Closes the idle end of a covered positioning stage against dust. Datum: underside of the stage, mid-width. Sizes in mm.
- Base end face: M2.5 threads at y ±25.5, height 3.4.
- Two side covers end here. They stand 60 apart over their outsides, and their tops are at 31.7.
- A strip of self-adhesive tape, 50 wide and 8 high, sticks to the inner face from height 22 up and holds the end of a light bellows.
- The stage is bolted to a flat plate, which this part must not touch.
- The carriage stops before it gets here, so the only load is the pull of the bellows and handling.
- Screw heads must not stick out.
- Visible part, indoors; 400 a year.

With no real load, a flat sheet is enough. I use 1.5 mm 5052-H32, which cuts cleanly and anodises to match other aluminium parts.

The outline is 60 mm wide and runs from 0.3 to 31.9 mm high. The lower gap keeps it off the mounting plate; the top edge hides the ends of the covers by 0.2 mm. Upper corners are rounded to 2 mm.

Thickness follows from the screws. A 5.5 mm countersink over a 3.1 mm hole goes 1.2 mm deep, which leaves 0.3 mm of straight hole in 1.5 mm sheet. In 1 mm sheet the cone would break through and open the hole.

The outline is laser cut, so it needs no tool, and the two holes are drilled and countersunk in a jig. The inner face stays plain for the tape.

The part in CadQuery (millimetres):

```python
"""End plate."""

import cadquery as cq

BODY_W = 60
CLEAR = {2: 2.4, 2.5: 3.1, 3: 3.4, 4: 4.5}
PLATE_T, PLATE_H, PLATE_R = 1.5, 31.9, 2
PLATE_SCREW_Y = 25.5
COVER_Z0 = 0.3
SKIN_SCREW_Z = 3.4
SKIN_SCREW_D = 2.5
SKIN_SINK_D = 5.5
SIDES = (-1, 1)

plate = (
    cq.Workplane("XY", origin=(0, COVER_Z0, 0))
    .box(BODY_W, PLATE_H - COVER_Z0, PLATE_T, centered=(True, False, False))
    .edges("|Z and <Y")
    .fillet(0.5)
    .edges("|Z and >Y")
    .fillet(PLATE_R)
    .faces(">Z")
    .workplane(origin=(0, 0, PLATE_T))
    .pushPoints([(s * PLATE_SCREW_Y, SKIN_SCREW_Z) for s in SIDES])
    .cskHole(CLEAR[SKIN_SCREW_D], SKIN_SINK_D, 90)
)

result = plate
```
